Between the battery drawer and the flight board of a toy drone we need a roof that also holds the battery's fixed socket.

Heights are from the aircraft's floor; x and y from its centre, nose +y; mm. The cell below is 25 x 43 x 9, from y -27 to 16, with its top at z 10.9; it needs 1 mm free to swell. The drawer is 28 wide, has posts up to z 11.8 at y -5.5, and should be guided sideways by them. Four 3.2 mm bosses of the lower shell, on a 35 square, end at z 14. The board's underside is at z 15, and 1.4 mm screws go through both. The socket is 7.4 wide, 8 long and 4.2 high, centred at y -32 with its underside at z 12.9. It feels every push and pull of the plug along y, and its mouth and wires need a free way out. Dry use, 200,000 a year.

Everything here hangs on one flat plate, so I mould it in ABS, 0.9 mm thick, with its underside at z 12. That leaves the cell 1.1 mm to swell.

Four arms lead to collars that slip over the shell's bosses. The 1 mm end of each collar is clamped between boss and board, so the board's own screws hold this part too and it needs none of its own.

The socket sits in a cradle with 0.1 mm of play on each side. The cradle's ends are open 6.5 mm wide for plug and wires, and the shoulders that remain take the plug's push and pull. Glue then only has to keep the socket down.

Two skirts reach 3 mm down beside the drawer. They stiffen the thin plate and guide the posts. A window of 23.5 x 35 mm over the cell saves about 0.8 g.

The model, in CadQuery:

```python
"""Battery box. The roof of the bay, with a cradle for the cell's socket and collars that carry the board"""

import math
import cadquery as cq

WALL = 0.8
RIB = 0.9
SEAT_DRAFT = 0.6
CLEAR = 1.8
BOSS_D = 3.2
CELL_WIDE, CELL_LONG, CELL_HIGH, CELL_Y, CELL_PLAY = 25, 43, 9, -5.5, 0.3
CELL_FRONT = CELL_Y + CELL_LONG / 2
DOOR_PLAY = 0.2
TRAY_Z = WALL + 0.1
TRAY_FLOOR = 1
TRAY_WALL = 1.2
CELL_Z = TRAY_Z + TRAY_FLOOR
DOOR_HALF, TRAY_FRONT = CELL_WIDE / 2 + CELL_PLAY + TRAY_WALL, CELL_FRONT + CELL_PLAY + TRAY_WALL
CELL_SWELL = 1.1  # free over the whole pouch, for its tolerance and for a tenth of growth
ROOF_Z = CELL_Z + CELL_HIGH + CELL_SWELL
BOX_SKIRT = 3
BOARD_Z = 15
BOARD_HOLES = 35
CELL_SOCKET = (7.4, 8, 4.2)  # a 9 A battery socket of the BT2.0 kind, as a keyed block: width, length, height
CELL_SOCKET_Y = -32
BOX_REAR = CELL_SOCKET_Y - CELL_SOCKET[1] / 2 - 0.1 - RIB


def rods(d, z0, z1):
    """A rod at each of the board's holes."""
    return (
        cq.Workplane("XY", origin=(0, 0, z0))
        .rarray(BOARD_HOLES, BOARD_HOLES, 2, 2)
        .circle(d / 2)
        .extrude(z1 - z0)
    )


BOARD_REACH = math.hypot(BOARD_HOLES / 2, BOARD_HOLES / 2)
BOARD_BOSS_Z = BOARD_Z - 1
JAMB_X = DOOR_HALF + DOOR_PLAY
BOX_LONG = TRAY_FRONT - BOX_REAR
BOX_Y = (BOX_REAR + TRAY_FRONT) / 2

wide, long, _ = CELL_SOCKET

roof = cq.Workplane("XY", origin=(0, BOX_Y, ROOF_Z)).rect(2 * (JAMB_X + RIB), BOX_LONG).extrude(RIB)
arms = (
    cq.Workplane("XY", origin=(0, 0, ROOF_Z))
    .polarArray(0.85 * BOARD_REACH, 45, 360, 4)
    .slot2D(0.3 * BOARD_REACH + 4, 4)
    .extrude(RIB)
)
window = (
    cq.Workplane("XY", origin=(0, -3, ROOF_Z))
    .rect(CELL_WIDE - 1.5, 35)
    .extrude(RIB)
    .edges("|Z")
    .fillet(4)
)

# skirts, which stiffen the roof and guide the drawer's posts
grow = 2 * BOX_SKIRT * math.tan(math.radians(SEAT_DRAFT))
skirts = (
    cq.Workplane(cq.Plane(origin=(0, BOX_Y, ROOF_Z), xDir=(1, 0, 0), normal=(0, 0, -1)))
    .pushPoints([(way * (JAMB_X + RIB / 2), 0) for way in (-1, 1)])
    .rect(RIB - 0.1 + grow, BOX_LONG - 4 + grow)
    .extrude(BOX_SKIRT, taper=SEAT_DRAFT)
)

# the cradle: its ends take the push and pull of the plug
cradle = (
    cq.Workplane("XY", origin=(0, CELL_SOCKET_Y, ROOF_Z + RIB))
    .rect(wide + 0.2 + 2 * RIB, long + 0.2 + 2 * RIB)
    .rect(wide + 0.2, long + 0.2)
    .extrude(2.8)
    .cut(
        cq.Workplane("XY", origin=(0, CELL_SOCKET_Y, ROOF_Z + RIB))
        .rect(wide - 0.9, 2 * long)
        .extrude(2.8)
    )
)

result = (
    roof.union(arms)
    .cut(window)
    .union(skirts)
    .union(rods(BOSS_D + 2.2, ROOF_Z, BOARD_Z))
    .cut(rods(BOSS_D + 0.4, ROOF_Z, BOARD_BOSS_Z))
    .cut(rods(CLEAR, ROOF_Z, BOARD_Z))
    .union(cradle)
)
```
